This door closes the front of an indoor steel switch box and opens for fuse changes. Places are (right of the hinge axis, above the box's underside) in mm. Depths run back from the front edge of the box's bottom, where the door stops.
- Box: from 10 to 510 across, 461 high. Its side walls and top begin at depth 2.5, and its bottom is only 15 to 505 across, which keeps them all out of the door's bends. Screw heads on its top begin at depth 17.
- Hinge axis at depth 10; lugs of 8 mm radius at heights 56 and 396.
- Latch: 4 mm thick, 498 to 502 across. Its hook drops over an edge at height 341; lifted, it reaches 370.
- Interlock spindle: turned by screwdriver from outside at (452, 217), with a 12 mm head just behind the door. Its bracket takes 4 mm rivets at (429, 218), (429, 253) and (486, 253).
- A stay's lug, 70 mm wide, is welded inside at (150, 16).
- A lever swings past at 531 across.
- IP20; 1,000 a year.

A drawn door would need a die that 1,000 a year doesn't pay for, so this one is 2 mm DC01, laser cut, bent into a shallow tray and powder coated.

The tray's rim laps over the box. It reaches 16 mm behind the stop, 1 mm short of the screw heads on the top. Above the top and outside the right wall it keeps 1.5 mm of play. On the left it stands 22 mm off the wall, which puts the hinge lugs inside the door with 4 mm to spare.

Short ears close the rim's corners down to small bend reliefs, so no finger gets in.

The latch slot starts at height 341, the edge the hook needs, and is 34 mm high. That leaves 5 mm above the lifted latch. It runs out through the right-hand bend.

The hole over the spindle is 10 mm: wide enough for a screwdriver, but smaller than the 12 mm head, which therefore blocks it from behind.

CAD program (build123d, mm):

```python
"""Door. x = 0 is 260 right of the hinge axis, y = 0 is the door's outer face, 2 in front of the stop,
and z = 0 is the door's lower edge, 14 below the box's underside."""

from build123d import *

T = 2
R = 4
HALF = 250
TOP = 475
DOOR_L, DOOR_R, DOOR_H, DOOR_D = -HALF - 24, HALF + 3.5, TOP + 3.5, 18
DOOR_RIVETS, OVERRIDE = [(169, 232), (169, 267), (226, 267)], Vector(192, 231)
LATCH = Vector(36, 357)
FRAME_T = 6
PLATE_T = 4
PLATE_X = HALF - T - FRAME_T
LATCH_X = PLATE_X - PLATE_T - 0.2


def bent(plane, middle, start, end, t=T, r=R, mode=Mode.ADD):
    """Sheet that is bent along a middle line, from start to end along the plane's normal."""
    with BuildSketch(plane.offset(start)) as section:
        with BuildLine():
            FilletPolyline(*middle, radius=r + t / 2)
        trace(line_width=t)
    extrude(section.sketch, end - start, dir=plane.z_dir, mode=mode)


def holes(plane, points, d, depth=1200):
    """Holes that reach depth / 2 to each side of the plane."""
    with Locations(*[plane.location * Pos(*p) for p in points]):
        Cylinder(d / 2, depth, mode=Mode.SUBTRACT)


def block(xs, ys, zs, mode=Mode.ADD):
    with Locations((min(xs), min(ys), min(zs))):
        Box(*[abs(b - a) for a, b in (xs, ys, zs)], align=Align.MIN, mode=mode)


m, corner = T / 2, R + T
with BuildPart() as p:
    bent(Plane.XY, [(DOOR_L + m, DOOR_D), (DOOR_L + m, m), (DOOR_R - m, m), (DOOR_R - m, DOOR_D)], corner, DOOR_H - corner)
    bent(Plane.YZ, [(DOOR_D, m), (m, m), (m, DOOR_H - m), (DOOR_D, DOOR_H - m)], DOOR_L + corner, DOOR_R - corner)
    for z in (0, DOOR_H - T):  # ears close the corners down to a bend relief
        block((DOOR_L, DOOR_R), (corner, DOOR_D), (z, z + T))
    for x in (DOOR_L, DOOR_R - T):
        block((x, x + T), (corner, DOOR_D), (T + 0.5, DOOR_H - T - 0.5))
    block((LATCH_X - 2, DOOR_R), (0, corner), (LATCH.Y - 2, LATCH.Y + 32), Mode.SUBTRACT)
    holes(Plane.XZ, DOOR_RIVETS, 4.2)
    holes(Plane.XZ, [OVERRIDE], 10)

result = p.part
```
